Each of the two jaws of a small bar clamp ends in a pad that presses on painted or soft wood. 400,000 are needed a year.

Measure x back from the pressing face, y from the bar's middle (the jaw's tip is negative) and z from the mid-plane, in mm.
- Presses with 155 N and must not mark the work.
- Also has to sit on round or edged work without rolling off.
- Fits a plate on the jaw: x = 2.3 to 3.8, y = −16 to −32.8, 12.6 wide, with 3.8 corner radii at the tip. Behind the plate the jaw is 10.2 wide.
- Goes on by hand from the tip, without tools or glue, and stays on in use.
- Room: 20 wide, and no nearer to the bar than y = −12.

Soft wood calls for a soft, broad face, so the pad is moulded in TPE, 21 × 16 mm and 5 mm thick. Grooves and rounded edges leave about 180 mm² of flat face, so 155 N is about 0.9 MPa.

A T-slot takes the jaw's plate. It is open at the heel, so a slide can form it and the pad can be pushed on from the tip. Lips 1.2 mm thick close behind the plate. A barb 0.5 mm high snaps in at the plate's heel; being soft, it still lets the pad be pulled off by hand.

One V-groove along the face and two across it locate round or edged work. They are 1.1 mm deep, which leaves 1.2 mm of rubber over the plate.

The part in FreeCAD (millimetres):

```python
"""Pad."""

import math

import FreeCAD as App
import Part
from FreeCAD import Vector

slope = 1
frame_half = 5.1
pad_thick, pad_half, pad_heel, pad_tip, pad_corner = 5, 8, -13.5, -34.5, 5.5
groove_width, groove_depth, groove_ys = 2.4, 1.1, (-20, -28)
flange_front, flange_back, flange_half, flange_heel, flange_tip, flange_corner = 2.3, 3.8, 6.3, -16, -32.8, 3.8
barb_height, barb_length = 0.5, 2.3


def outline(x, inset=0):
    tip, heel, half = pad_tip + inset, pad_heel - inset, pad_half - inset
    along, across = Vector(0, 1, 0), Vector(0, 0, 1)
    arcs = []
    for corner, before, after, radius in (
        (Vector(x, tip, -half), across, along, pad_corner - inset),
        (Vector(x, heel, -half), -along, across, 1 - inset),
        (Vector(x, heel, half), -across, -along, 1 - inset),
        (Vector(x, tip, half), along, -across, pad_corner - inset),
    ):
        middle = corner + (before + after) * (radius * (1 - math.sqrt(0.5)))
        arcs.append(Part.Arc(corner + before * radius, middle, corner + after * radius))
    edges = []
    for arc, following in zip(arcs, arcs[1:] + arcs[:1]):
        edges.append(arc.toShape())
        edges.append(Part.LineSegment(arc.EndPoint, following.StartPoint).toShape())
    return Part.Wire(edges)


def prism(points, direction):
    return Part.Face(Part.makePolygon(points + points[:1])).extrude(direction)


def pad_slot():
    """The T-slot that takes the flange, open at the pad's heel; a barb snaps in behind the flange."""
    layers = []
    for front, back, half in ((flange_front, flange_back, flange_half), (flange_back, pad_thick + 1, frame_half)):
        corner = flange_corner - (flange_half - half)
        layer = prism(
            [
                Vector(front, flange_tip, -half),
                Vector(front, 0, -half - 0.3),
                Vector(front, 0, half + 0.3),
                Vector(front, flange_tip, half),
            ],
            Vector(back - front, 0, 0),
        )
        tip_edges = [
            e for e in layer.Edges
            if abs(e.CenterOfMass.y - flange_tip) < 1e-6 and abs(e.CenterOfMass.z) > 1e-6
        ]
        layers.append(layer.makeFillet(corner, tip_edges))
    barb = prism(
        [
            Vector(flange_front, flange_heel + barb_length, -frame_half / 2),
            Vector(flange_front, flange_heel, -frame_half / 2),
            Vector(flange_front + barb_height, flange_heel + 0.3, -frame_half / 2),
        ],
        Vector(0, 0, frame_half),
    )
    return layers[0].fuse(layers[1]).cut(barb)


pad = Part.makeLoft(
    [outline(0, pad_thick * math.tan(math.radians(slope))), outline(pad_thick)],
    True,
    True,
)
face_edges = [e for e in pad.Edges if all(abs(v.X) < 1e-6 for v in e.Vertexes)]
pad = pad.makeFillet(0.5, face_edges)

# V-grooves across and along the face
groove_half = -pad_tip + 1
groove = prism(
    [
        Vector(-groove_depth, -groove_width, -groove_half),
        Vector(groove_depth, 0, -groove_half),
        Vector(-groove_depth, groove_width, -groove_half),
    ],
    Vector(0, 0, 2 * groove_half),
)
for y in groove_ys:
    pad = pad.cut(groove.translated(Vector(0, y, 0)))
pad = pad.cut(groove.rotated(Vector(0, 0, 0), Vector(1, 0, 0), 90))

result = pad.cut(pad_slot()).removeSplitter()
Part.show(result)
```
